- Outer cutting blade on the left hub of a ditching rotor.
- Datum: rotor axis and the machine's middle plane.
- Seat: a slot 28.4 mm wide and 6 mm deep, its open face 82 mm from the middle. It runs from the hub's surface, 26 mm from the axis, out to 67 mm, with one M10 bolt at 49 mm.
- Must cut at 215 mm radius or slightly more.
- Inner blades already cut from 29 to 64 mm off the middle. This one must overlap them and reach past the hub and bolt heads, which end at 107 mm.
- Turns at 352 r/min in high gear, clockwise seen from the left, in soil with stones and twine.
- Worst load: the rotor's whole 270 N m, in low gear, on one tip, 1.25 kN.
- Wears out; changed in the field. 1,200 a year for new machines, plus spares.

The slot fixes the root: 28 mm wide and 6 mm thick, with a 10.5 mm hole. The slot's sides take the torque, so one bolt is enough. I cut the blade from 42CrMo4 plate and bend it soft, then harden it.

Just outside the seat, two 40 degree bends set it 23 mm inward, to 59 mm off the middle, where it overlaps the inner blades. The tip then curves outward by 67 degrees on a 72 mm radius and ends at 116.5 mm, 9.5 mm beyond the hub.

Between them the blade sweeps back 56 degrees in its own plane, so twine slides off. The laser cuts that curve, and it needs no bend. From the sweep on, the leading edge is bevelled at 30 degrees down to a 1.5 mm land. The tip widens to 37 mm as stock for wear.

At the seat's end, 1.25 kN on 150 mm bends the 28 mm width with about 240 MPa, plus some twist. Hardened steel has ample room for that.

The model, in FreeCAD:

```python
"""Left blade. The origin is on the rotor axis, 82 mm left of the machine's middle plane; x runs out along the root, z away from the middle, and the leading edge faces -y."""

import math
import FreeCAD as App
import Part
from FreeCAD import Vector

BLADE_W, BLADE_T, BLADE_ROOT, BLADE_BOLT, BLADE_R = 28, 6, 33, 49, 18
CRANK_AT, SWEEP_R, SWEEP, TIP_W, TIP_R, TIP_RUN = 68, 44, 56, 37, 72, 8
OUTER_BLADE = dict(crank=40, run=20, tip=67)  # its tip cuts the ditch wider than the hub and its bolts
BEVEL, BEVEL_LAND = 30, 1.5


def tan(a):
    return math.tan(math.radians(a))


def blade_path(form):
    """The blade's stretches from its root: (place, length) for a straight, (place, axis, angle) for a bend. At each place x runs on and z = 0 is the inner face."""
    place, stretches = App.Placement(Vector(BLADE_ROOT, 0, 0), App.Rotation()), []
    # each axis is a (position, direction) pair
    inward, outward = (Vector(0, 0, -BLADE_R), Vector(0, 1, 0)), (Vector(0, 0, BLADE_T + BLADE_R), Vector(0, -1, 0))
    sweep_axis, tip_axis = (Vector(0, SWEEP_R, 0), Vector(0, 0, 1)), (Vector(0, 0, BLADE_T + TIP_R), Vector(0, -1, 0))
    for step in ((CRANK_AT - BLADE_ROOT,), (inward, form["crank"]), (form["run"],), (outward, form["crank"]), (4,), (sweep_axis, SWEEP), (4,), (tip_axis, form["tip"]), (TIP_RUN,)):
        stretches.append((place, *step))
        if len(step) == 1:
            move = App.Placement(Vector(step[0], 0, 0), App.Rotation())
        else:
            (position, direction), angle = step
            move = App.Placement(Vector(0, 0, 0), App.Rotation(direction, angle), position)
        place = place * move
    return stretches


SWEEP_STRETCH, BEVEL_W = 5, (BLADE_T - BEVEL_LAND) / tan(BEVEL)
form = OUTER_BLADE

lead = -BLADE_W / 2
solids = []
for k, (place, *step) in enumerate(blade_path(form)):
    trail = lead + (TIP_W if k > SWEEP_STRETCH else BLADE_W)
    edge = [(lead, BLADE_T - BEVEL_LAND), (lead + BEVEL_W, 0)] if k >= SWEEP_STRETCH else [(lead, 0)]
    corners = [Vector(0, y, z) for y, z in [*edge, (trail, 0), (trail, BLADE_T), (lead, BLADE_T)]]
    section = Part.Face(Part.makePolygon([*corners, corners[0]]))
    if len(step) == 1:
        solid = section.extrude(Vector(step[0], 0, 0))
    else:
        (position, direction), angle = step
        solid = section.revolve(position, direction, angle)
    solids.append(solid.transformed(place.toMatrix()))

blade = solids[0].multiFuse(solids[1:]).removeSplitter()
hole = Part.makeCylinder(10.5 / 2, BLADE_T, Vector(BLADE_BOLT, 0, 0))

result = blade.cut(hole)
Part.show(result)
```
